Fitters reach the cable plugs in a robot's wrist through a hand hole, which needs a cover that keeps out grinding grit.

Take the hole's centre as datum, with x toward the tool. The hole is 68 x 68 mm. Round it lies a flat cast seat from x = -56 to 124 mm and 55 mm to each side, with its edges rounded by 2 mm. The seat belongs to two castings that meet at x = 62 mm, where a shallow groove crosses it. M6 threads, 13 mm deep, are at x = -42 and x = 110 mm, 42 mm to each side, two in each casting.

A rubber gasket 2 mm thick goes between. The cover carries no load beyond the gasket's squeeze and an occasional knock. It comes off for service, and 1,200 are needed a year.

The seat is flat, so a flat plate is enough: 3 mm S235, laser-cut, with no bends.

It measures 172 x 104 mm with 8 mm corners, so it ends just inside the seat's rounded edges. The gasket then has 18 mm of land on three sides of the hole and more toward the tool.

Four 6.6 mm holes, 152 x 84 mm apart, take M6 screws. Their 0.6 mm of clearance lets the plate sit over threads that lie in two separate castings.

CAD program (build123d, mm):

```python
"""Wrist hatch, drawn about the plate's own centre, which lies at x = 34 mm from the hole's centre; z = 0 is the face on the gasket."""

from build123d import *

CLEAR = {4: 4.5, 6: 6.6, 8: 9, 10: 11, 12: 13.5, 16: 17.5, 20: 22}


def mirrored(*points):
    return [(u, s * v) for u, v in points for s in (1, -1)]


def corners(u, v):
    return mirrored((u, v), (-u, v))


HATCH = (172, 104, 3)
HATCH_SCREWS = corners(76, 42)


def cover_plate(length, width, thickness, holes, screw):
    with BuildPart() as plate:
        with BuildSketch():
            RectangleRounded(length, width, 8)
            with Locations(holes):
                Circle(CLEAR[screw] / 2, mode=Mode.SUBTRACT)
        extrude(amount=thickness)
    return plate.part


result = cover_plate(*HATCH, HATCH_SCREWS, 6)
```
